- Turns a camera cradle about its tilt axis, through 120°.
- Driven by a 17-tooth acetal pinion, module 1.5, 20° pressure angle, 5 mm wide, at 47.25 mm centres.
- Sits on a 5.98 mm steel axle, which centres it.
- Fixed to the cradle's cheek, over 2 mm spacers, by two M3 screws at 16 mm radius, at 60° and 120° below the horizontal (both on the lower side).
- The pinion's teeth lie between 1.4 and 6.4 mm from the cheek's face.
- Torque: 2.3 N m at the servo's stall, 0.8 N m in normal work.
- No lubrication, open to dry outdoor air. Weight matters, since the camera's drive has to swing it.
- One piece.

The centre distance asks for 2 × 47.25 / 1.5 − 17 = 46 teeth, so the wheel is 72 mm over the tips. Only a third of the teeth ever mesh. I still cut the full circle, because a whole wheel is easily hobbed on its bore and can be turned over to bring fresh teeth into mesh when one part wears.

Acetal can run dry against the pinion, but that is acetal too, and the pair wears faster than acetal on steel or nylon. I accept this because the wheel turns slowly, through a third of a turn, and the teeth carry only 0.8 / 0.0345 = 23 N in normal work. The teeth of both need a look for wear from time to time. At stall the tooth force is 2.3 / 0.0345 = 67 N, or about 28 MPa of bending over a 4 mm face. On its 2 mm spacers, that width lies wholly within the pinion's.

The blank is routed from sheet, then hobbed. The bore is 6.1 mm, an easy fit on the axle. The two screws carry the torque, about 72 N each. Six 11 mm windows take out weight and leave a rim of 3.6 mm under the teeth. They are placed so that both screws fall on the solid web between two windows.

CAD program (CadQuery, mm):

```python
"""Tilt wheel."""

from math import acos, cos, degrees, pi, radians, sin, tan
import cadquery as cq

M3_CLEAR = 3.2
MODULE, PRESSURE_ANGLE, BACKLASH = 1.5, 20, 0.05
WHEEL_TEETH = 46
WHEEL_T = 4
WHEEL_BORE = 6.1
WHEEL_BOLT_R = 16
WHEEL_WINDOW_R = 23.5
WHEEL_WINDOW_D = 11


def polar(radius, angle):
    return radius * cos(radians(angle)), radius * sin(radians(angle))


def wheel_screws():
    return [polar(WHEEL_BOLT_R, a) for a in (-60, -120)]


def tip_diameter(teeth):
    return MODULE * (teeth + 2)


def tooth_gaps(teeth, numbers):
    """Involute gaps of a spur gear that has a tooth on +x."""
    pitch, alpha = MODULE * teeth / 2, radians(PRESSURE_ANGLE)
    base, root, past = pitch * cos(alpha), pitch - 1.25 * MODULE, pitch + 1.2 * MODULE
    involute = lambda a: tan(a) - a
    half = lambda r: degrees((pi * MODULE + 2 * BACKLASH) / (4 * pitch) - involute(alpha) + involute(acos(min(base / r, 1))))
    start = max(base, root + 0.2 * MODULE)
    radii = [start + (past - start) * (k / 5) ** 1.5 for k in range(6)]
    lower = [polar(r, -half(r)) for r in radii]
    upper = [polar(r, half(r)) for r in reversed(radii)]
    gap = (
        cq.Workplane("XY")
        .moveTo(*lower[0])
        .spline(lower[1:], includeCurrent=True)
        .lineTo(*upper[0])
        .spline(upper[1:], includeCurrent=True)
        .lineTo(*polar(root, half(start) * 0.55))
        .lineTo(*polar(root, -half(start) * 0.55))
        .close()
        .extrude(WHEEL_T)
    )
    return cq.Compound.makeCompound(
        [gap.rotate((0, 0, 0), (0, 0, 1), (k + 0.5) * 360 / teeth).val() for k in numbers]
    )


def wheel_blank():
    return (
        cq.Workplane("XY")
        .circle(tip_diameter(WHEEL_TEETH) / 2)
        .circle(WHEEL_BORE / 2)
        .polarArray(WHEEL_WINDOW_R, 30, 360, 6)
        .circle(WHEEL_WINDOW_D / 2)
        .pushPoints(wheel_screws())
        .circle(M3_CLEAR / 2)
        .extrude(WHEEL_T)
    )


result = wheel_blank().cut(tooth_gaps(WHEEL_TEETH, range(WHEEL_TEETH)))
```
